A floor-scrubbing robot needs a rear frame wall from its base plate, 183 mm above the floor, to the shoulder cover at 608 mm, with its front face 143 mm behind the axle. Positions are offsets from the middle (right negative) and heights. The base has M5 threads at ±66 and ±180, and the shoulder screws stand at ±72, all 156 mm behind the axle; side frames join at ±198, heights 275 and 390. The wall carries fittings with threads up to 22 mm at (−150, 215), (−100, 215) and (−110, 355), contact insulators with 14 mm spigots at (±135, 280), pipe clips at 0 and 84, heights 345 and 560, and the rear cover at ±150, heights 345 and 500. A 25 mm hose passes at (−50, 262), a clip screw sits at (−50, 370), and a moving suction hose needs ±48 up to 245. Someone pushes the cover with 130 N at a height of 528. Splashes occur; 1,000 a year.

Nearly everything here is a hole in one upright plane, so a laser-cut sheet with bent flanges suits it, and 1,000 a year would not pay for a stamping die. I use 2 mm mild steel, powder coated against splashes.

Two feet, each 136 mm wide, stand on either side of the suction hose's notch. They and the 180 mm top flange turn backward by 21 mm. The push of 130 N comes above all four cover screws, so it puts about 77 N on the wall at each of the upper two.

The sheet is too thin for threads, so the cover and shoulder screws get 5.4 mm holes for clinch nuts. The drain hose has a 32 mm hole, which leaves 7 mm of steel to the notch's rounded corner. A 12 mm hole clears the clip screw.

Two windows, 140 mm high, save about 0.3 kg and leave steel for the pipe clips at 0 and 84 mm. The outline narrows from 424 mm at the foot to 220 mm at the top.

The model, in build123d:

```python
"""Tail plate."""

import math
from build123d import *

WALL = 3
COVER_CUPS = [(side * 150, z) for side in (1, -1) for z in (345, 500)]
SHOULDER_TOP = 611
LEDGE_SCREWS = [(side * 72, 156) for side in (1, -1)]
SHEET = 2
HEAVY = 5
LEG = 21
LEG_HOLE = 13
CLINCH_HOLE = 5.4
BASE_Z = 178
FLOOR_Z = BASE_Z + HEAVY
TAIL_Y = 145
UPRIGHT_X = 187
FRAME_TOP = SHOULDER_TOP - WALL
TAIL_FEET = [(x, TAIL_Y - SHEET + LEG_HOLE) for x in (-180, -66, 66, 180)]
UPRIGHT_BOLT_X = UPRIGHT_X - SHEET + LEG_HOLE
UPRIGHT_FRONT_Z = (345, 425)
UPRIGHT_REAR_Z = (275, 390)
RISER_X = (0, 84)
RISER_CLIPS_Z = (345, 560)
PORT_Z = 215
DRAIN_PUMP_AT = (-100, 45)
CONTACT_AT, FILL_AT, DRAIN_AT, KEY_AT = (135, 280), (-150, PORT_Z), (DRAIN_PUMP_AT[0], PORT_Z), (-110, 355)  # the dock face
DUMP_AT = (-50, 30)
DUMP_Z = (260, 625)
DUMP_CLIPS = [(DUMP_AT[0], 370), (-84, 556)]


def tan(degrees):
    return math.tan(math.radians(degrees))


def level(z):
    """A sketch plane at height z: x across, y along."""
    return Plane.XY.offset(z)


def frontal(y):
    """A sketch plane that faces the nose: x across, z up."""
    return Plane.XZ.offset(-y)


def mid(pair):
    return (pair[0] + pair[1]) / 2


def span(pair):
    return abs(pair[1] - pair[0])


def oblong(u, v, corner=0.0, grow=0.0):
    """A rectangle between the limits u and v, grown all round."""
    with BuildSketch() as sketch:
        with Locations((mid(u), mid(v))):
            Rectangle(span(u) + 2 * grow, span(v) + 2 * grow)
        if corner:
            fillet(sketch.vertices(), corner + grow)
    return sketch.sketch.face()


def shape(points, corner=0.0, grow=0.0):
    """A polygon, grown all round, with rounded corners."""
    turn = sum(a[0] * b[1] - a[1] * b[0] for a, b in zip(points, points[1:] + points[:1]))
    with BuildSketch() as sketch:
        Polygon(*(points if turn > 0 else points[::-1]), align=None)
        if grow:
            offset(amount=grow, kind=Kind.INTERSECTION)
        if corner:
            fillet(sketch.vertices(), corner)
    return sketch.sketch.face()


def rod(start, way, d, length, draft=0.0):
    """A round bar from start; with draft it narrows along its way."""
    plane = Plane(start, z_dir=way)
    return Solid.make_cone(d / 2, d / 2 - length * tan(draft), length, plane) if draft else Solid.make_cylinder(d / 2, length, plane)


UP = (0, 0, 1)
DOWN = (0, 0, -1)
AFT = (0, 1, 0)
SIDES = (1, -1)


def holes(plane, spots, d, depth):
    """Cuts round holes from a plane into the piece being built; the sign of depth gives the side."""
    add([rod(plane.from_local_coords(tuple(spot)), plane.z_dir * math.copysign(1, depth), d, abs(depth)) for spot in spots], mode=Mode.SUBTRACT)


def fold(corner, out, up, length, t, leg=0.0):
    """A square bend of inner radius t. Its outer faces meet in a line through corner; the sheet runs out, then up as far as leg."""
    plane = Plane(corner, x_dir=out, z_dir=Vector(out).cross(Vector(up)))
    with BuildPart() as part:
        with BuildSketch(plane):
            with Locations((-2 * t, 2 * t)):
                Circle(2 * t)
                Circle(t, mode=Mode.SUBTRACT)
            add(oblong((-2 * t, 0), (0, 2 * t)), mode=Mode.INTERSECT)
            if leg:
                add(oblong((-t, 0), (2 * t, leg)))
        extrude(amount=length / 2, both=True)
    return part.part


def both(spots):
    """Places on both sides of the middle plane."""
    return [(side * spot[0], *spot[1:]) for side in SIDES for spot in spots]


DUMP_HOLE = (DUMP_AT[0], DUMP_Z[0] + 2)
FRONT_BOLTS, REAR_BOLTS = (both([(UPRIGHT_BOLT_X, z) for z in heights]) for heights in (UPRIGHT_FRONT_Z, UPRIGHT_REAR_Z))


def outline(half):
    """A symmetric outline from the corners of its right half."""
    return shape(half + [(-u, v) for u, v in reversed(half)])


RISER_CLIPS = [(x, z) for x in RISER_X for z in RISER_CLIPS_Z]
CONTACTS = both([CONTACT_AT])

low, high, front = FLOOR_Z + 2 * SHEET, FRAME_TOP - 2 * SHEET, TAIL_Y - SHEET
with BuildPart() as tail:
    with BuildSketch(frontal(TAIL_Y)):
        add(outline([(212, low), (205, 410), (190, 530), (110, high)]))
        add(oblong((-48, 48), (low - 30, 245), 20), mode=Mode.SUBTRACT)  # way for the suction hose
        for across in ((-125, -25), (20, 64)):
            add(oblong(across, (390, 530), 12), mode=Mode.SUBTRACT)
    extrude(amount=SHEET)
    for side in SIDES:
        add(fold((side * 122, front, FLOOR_Z), DOWN, AFT, 136, SHEET, LEG))
    add(fold((0, front, FRAME_TOP), UP, AFT, 180, SHEET, LEG))
    holes(level(FLOOR_Z), TAIL_FEET, 5.5, SHEET)
    holes(level(FRAME_TOP), LEDGE_SCREWS, CLINCH_HOLE, -SHEET)
    face = frontal(TAIL_Y)
    holes(face, COVER_CUPS, CLINCH_HOLE, SHEET)
    holes(face, REAR_BOLTS + RISER_CLIPS, 4.5, SHEET)
    holes(face, CONTACTS, 14.3, SHEET)
    holes(face, [FILL_AT, DRAIN_AT, KEY_AT], 22.4, SHEET)
    holes(face, [DUMP_HOLE], 32, SHEET)
    holes(face, DUMP_CLIPS[:1], 12, SHEET)  # clears the clip's screw

result = tail.part
```
